In each of an arm's two plasma jets, this part is the live pin from which the arc burns to an earthed nozzle. It is carried by a brass insert 8 mm thick with an M4 thread through its middle. Measured down from the insert's underside, a ceramic tube of Ø10 bore runs to 48 mm. The nozzle's Ø8 throat begins there in one jet and 3 mm lower in the other, and is at least 37 mm deep. The arc must start in this throat at about half of the generator's 10 kV, then burn at 2 kV and 0.5 A in a swirl of air. Above the insert, a sprung socket for a Ø3 pin, 11 mm deep, brings the current. The tip gets hot and wears, so the part must be replaceable. 600 are needed a year.

Heat is the first concern, so the pin is copper. A Ø5 rod 58 mm long warms by 0.058 / (390 × 19.6 × 10⁻⁶) = 7.6 K for each watt that flows from tip to insert; stainless steel would warm some twenty-five times as much.

The diameter also sets the spark gap. Ø5 in a Ø8 throat leaves 1.5 mm, which at about 3 kV a millimetre breaks down near 5 kV. In the ceramic tube the gap to the wall is 2.5 mm. The pin reaches 10 mm into one throat and 7 mm into the other, and its last 3 mm taper to Ø2, where the swirl can carry the arc's root.

Above the body, an undercut lets the M4 thread screw home, so the shoulder seats on the insert and passes on heat. The stem ends in a Ø3 contact pin 10 mm long. All of it is turned from bar, tip first. Wear life has to be tested.

The model, in build123d:

```python
"""Electrode."""

import math
from build123d import *

PITCH = {3: 0.5, 4: 0.7, 5: 0.8, 6: 1, 8: 1, 12: 1.5, 16: 1.5, 18: 1, 20: 1.5, 28: 1.5}  # from M8 up the threads are fine
RUN_OUT = 2.5  # pitches of core hole under a blind thread
LEAD = 0.5  # lead-in chamfer of seats and spigots
JET_THREAD_LONG = 10
STAY_LONG = 48
SWIRL = 8
PIN_D = 5
PIN_STEM = 4
PIN_PLUG_D = 3
PIN_PLUG = 10
SWIRL_Z = JET_THREAD_LONG + STAY_LONG


def broken(profile):
    """The corners of a profile; a third number cuts that corner by a chamfer."""
    out = []
    for before, corner, after in zip(profile[-1:] + profile[:-1], profile, profile[1:] + profile[:1]):
        here = Vector(*corner[:2])
        ends = [here + (Vector(*p[:2]) - here).normalized() * corner[2] for p in (before, after)] if len(corner) > 2 else [here]
        out += [(p.X, p.Y) for p in ends]
    return out


def half_section(profile):
    """The face (radius, z) that is revolved about Z."""
    return Face(Wire.make_polygon([(r, 0, z) for r, z in broken(profile)]))


def spun(profile, at=Plane.XY):
    """A body of revolution about a face's normal."""
    return at * Solid.revolve(half_section(profile), 360, Axis.Z)


def hole_profile(cut):
    r, point = cut.d / 2, math.tan(math.radians(31))
    if cut.kind == "tap":
        core, end = (cut.d - PITCH[cut.d]) / 2, cut.depth + RUN_OUT * PITCH[cut.d]
        return [(0, 0), (r, 0), (r, -cut.depth), (core, -cut.depth), (core, -end), (0, -end - core * point)]
    if cut.kind == "ream":
        return [(0, 0), (r, 0), (r, -cut.depth), (r - 0.1, -cut.depth), (r - 0.1, -cut.depth - 1), (0, -cut.depth - 1 - r * point)]
    if cut.kind == "seat":
        return [(0, 0), (r + LEAD, 0), (r, -LEAD), (r, -cut.depth), (0, -cut.depth)]
    return [(0, 0), (r, 0), (r, -cut.depth), (0, -cut.depth - r * point * ("pilot" in cut.kind))]


def machine(*cuts):
    """Takes holes, threads and seats out of the part that is being built."""
    for cut in cuts:
        tool = spun(hole_profile(cut))
        add([tool.moved(cut.at.location * Pos(*spot)) for spot in cut.spots], mode=Mode.SUBTRACT)


def turned(profile, *cuts):
    """A turned piece with its holes."""
    with BuildPart() as piece:
        revolve(half_section(profile), Axis.Z)
        machine(*cuts)
    return piece.part


def relief(d, z, way):
    """The undercut between a shoulder at z and the thread that runs from it."""
    floor, wide = d / 2 - 0.75 * PITCH[d], 2 * PITCH[d]
    return [(floor, z), (floor, z + way * wide), (d / 2, z + way * wide)]


PIN_TOP = SWIRL + PIN_PLUG  # the socket contact of the high-voltage core is pushed over this end
PIN_PROFILE = [(0, -SWIRL_Z), (1, -SWIRL_Z), (PIN_D / 2, 3 - SWIRL_Z), (PIN_D / 2, 0), *relief(PIN_STEM, 0, 1), (PIN_STEM / 2, SWIRL, 0.4), (PIN_PLUG_D / 2, SWIRL), (PIN_PLUG_D / 2, PIN_TOP, 0.4), (0, PIN_TOP)]

result = turned(PIN_PROFILE)
```
